- A pull-out carrier for a server's printed identity label, read from the front without opening anything.
- Datum: the lower front edge of its slot in the front panel.
- Slot: 5.1 mm wide and 36.9 high, in a panel 1 mm thick. The slot is open at its left side during assembly; a flat wall closes that side later.
- A second plate, 1 mm thick, has its front face 48 mm behind the datum. It has the same slot, with metal for 4.8 mm above it.
- Free depth behind the panel: 100 mm.
- Travel: at least 40 mm by finger, and it must not come out. Assume a 20 N tug at the end.
- Label area showing when out: at least 40 x 30 mm.
- Room air; flame-retardant plastic or metal is acceptable.
- One in each server, 200,000 a year.

A flat drawer does the job in one moulding of flame-retardant PC-ABS. It is 4.8 mm thick and 36.5 high, which leaves 0.3 and 0.4 mm of play in the slots. It is 99 mm long, so it stays guided by both plates when pulled out.

One tab on the top edge makes both stops. It is 4 mm long and 2.5 high, and runs between the two plates. Pushed in, it meets the rear plate; pulled 43 mm, it meets the back of the front panel. A 20 N tug gives 20 / (4 x 4.8) = 1 MPa of shear at its root and, if it all bears on the tab's tip, 20 x 2.5 / (4.8 x 4² / 6) = 4 MPa of bending; PC-ABS yields at about 50 MPa. The tag goes in sideways through the slot's open side, so the tab need not bend.

One face is recessed to leave a 1.5 mm floor and 1.5 mm rims. The label lies in the recess, where the slot's edges cannot scrape it. The front end stands 3 mm out of the panel for a fingernail.

The part in FreeCAD (millimetres):

```python
"""Information tag, pushed in.

X = 0 is the slot's open left side and Y = 0 the panel's front face; the slot's lower edge is at Z = 8.3.
"""

import math

import FreeCAD as App
import Part
from FreeCAD import Vector

T = 1
STRIP_LEG = 48
TAG_W, TAG_Z, TAG_TRAVEL = 4.8, (8.5, 45), 43
DRAFT = 0.6

z0, z1 = TAG_Z
centre_y, centre_z = (-3 + 96) / 2, (z0 + z1) / 2


def drafted_block(cy, cz, x_a, size_a, x_b, size_b):
    """Block along X about (cy, cz), with its (Y, Z) size given at x_a and at x_b."""
    (ya, za), (yb, zb) = size_a, size_b
    wedge = Part.makeWedge(
        cz - za / 2, x_a, cy - ya / 2, cy - yb / 2, cz - zb / 2,
        cz + za / 2, x_b, cy + ya / 2, cy + yb / 2, cz + zb / 2,
    )
    # The wedge's own X, Y, Z become Z, X, Y
    return wedge.rotated(Vector(0, 0, 0), Vector(1, 1, 1), 240)


inset = TAG_W * math.tan(math.radians(DRAFT))

plate = drafted_block(
    centre_y, centre_z,
    0, (99, z1 - z0),
    TAG_W, (99 - 2 * inset, z1 - z0 - 2 * inset),
)

# The tab on the top edge is rooted 1 mm deep in the plate
tab_w = STRIP_LEG - T - TAG_TRAVEL
tab = drafted_block(
    (T + TAG_TRAVEL + STRIP_LEG) / 2, z1 + 0.75,
    0, (tab_w, 3.5),
    TAG_W, (tab_w - 2 * inset, 3.5 - 2 * inset),
)

# Pocket, open at X = TAG_W, the plate's narrower face
floor_x = 1.5
pocket_y, pocket_z, corner_r = 96, z1 - z0 - 3, 0.8
pocket_inset = (TAG_W - floor_x) * math.tan(math.radians(1))
inner_y, inner_z = pocket_y - 2 * corner_r, pocket_z - 2 * corner_r

lengthwise = drafted_block(
    centre_y, centre_z,
    floor_x, (pocket_y - 2 * pocket_inset, inner_z),
    TAG_W, (pocket_y, inner_z),
)
upright = drafted_block(
    centre_y, centre_z,
    floor_x, (inner_y, pocket_z - 2 * pocket_inset),
    TAG_W, (inner_y, pocket_z),
)

# Conical corners, a quarter turn each
corners = []
for sy in (-1, 1):
    for sz in (-1, 1):
        y = centre_y + sy * inner_y / 2
        z = centre_z + sz * inner_z / 2
        profile = Part.Face(Part.makePolygon([
            Vector(floor_x, y, z),
            Vector(TAG_W, y, z),
            Vector(TAG_W, y + sy * corner_r, z),
            Vector(floor_x, y + sy * (corner_r - pocket_inset), z),
            Vector(floor_x, y, z),
        ]))
        corners.append(profile.revolve(Vector(0, y, z), Vector(1, 0, 0), 90 * sy * sz))

pocket = lengthwise.fuse([upright] + corners).removeSplitter()

result = plate.fuse(tab).cut(pocket).removeSplitter()
Part.show(result)
```
